Needed 50,000 times a year, this part joins a toy robot's axle to its one driven tyre. The 2 mm knurled steel axle sticks out 3.9 mm from the face of an ABS wall, and the part must run 0.2 mm from that wall and rub on it when the axle drifts; a second wall stands 7 mm from the first. The rubber tyre is 12 mm across and 3.8 mm wide, with a free bore of 8.7 mm. At stall the axle delivers 5.8 mN m, and the wheel carries up to 0.5 N.

The tyre has to be stretched to stay on, so its seat is 9 mm across, 0.3 more than the bore. A 10 mm flange on the inner side sets the tyre's place, and a chamfer on the outer end lets it slide on.

Acetal suits both the press fit and the rubbing against ABS. Only a 3.8 mm boss, 0.2 mm proud of the flange, touches the wall, so friction acts at a small radius.

The bore is 1.94 mm for the 2 mm axle and 3.7 mm deep, closed by a 0.9 mm floor. Pressed on until it bottoms, the hub stands 0.2 mm from the wall without measuring. It is 4.6 mm long and leaves 2.2 mm to the second wall.

It is injection moulded. A ring-shaped hollow from the outer end leaves a web of 1.2 mm and a seat wall of about 1.1, so the seat does not sink and stays round.

The part in build123d (millimetres):

```python
"""Wheel hub. The axle runs along z: z = 0 is the boss's face, 0.2 from the wall, and z points away from that wall."""

import math
from build123d import *

WALL = 1.4
RIB = 1.2
CORE_DRAFT = 0.5
LEAN = 0.05
PRESS_D = 1.94
HUB_D = 3.8
END_PLAY = 0.2
LEAD_IN = 0.3
BORE_FLOOR = 0.9  # closes the bore of a gear or hub at a shaft's end, and stops it when it is pressed on
FIT = 0.1
TYRE_W = 3.8
TYRE_SEAT_D = 9
TYRE_AT = 0.8
HUB_FLANGE = 0.5
WHEEL_HUB_L = TYRE_AT + TYRE_W


def section(*corners):
    """The half section of a round piece, as radius and height."""
    with BuildSketch(Plane.XZ) as sketch:
        Polygon(*corners, align=None)
    return sketch.sketch


def hollow(inner_r, outer_r, mouth, floor):
    """The half section of a drafted ring that cores out a wheel."""
    return section((inner_r, mouth), (outer_r, mouth), (outer_r - LEAN, floor), (inner_r + LEAN, floor))


def blind_bore(diameter, mouth, floor):
    """The half section of a blind bore with a lead-in."""
    r, inward = diameter / 2, math.copysign(LEAD_IN, floor - mouth)
    return section((0, mouth), (r + LEAD_IN, mouth), (r, mouth + inward), (r, floor), (0, floor))


def make_hub(seat_d):
    """A tyre's seat with a flange and a thrust boss at its inner end."""
    seat_r, boss_r = seat_d / 2, HUB_D / 2
    lean = (TYRE_W - LEAD_IN) * math.tan(math.radians(CORE_DRAFT))
    with BuildPart() as hub:
        revolve(section((0, 0), (boss_r, 0), (boss_r, END_PLAY), (seat_r + HUB_FLANGE, END_PLAY), (seat_r + HUB_FLANGE, TYRE_AT), (seat_r, TYRE_AT),
                        (seat_r - lean, WHEEL_HUB_L - LEAD_IN), (seat_r - LEAD_IN, WHEEL_HUB_L), (0, WHEEL_HUB_L)))
        revolve(blind_bore(PRESS_D, 0, WHEEL_HUB_L - BORE_FLOOR), mode=Mode.SUBTRACT)
    return hub.part


solid = make_hub(TYRE_SEAT_D)
with BuildPart() as hub:
    add(solid)
    revolve(hollow(HUB_D / 2 + FIT, TYRE_SEAT_D / 2 - RIB + LEAN, WHEEL_HUB_L, WALL), mode=Mode.SUBTRACT)

result = hub.part
```
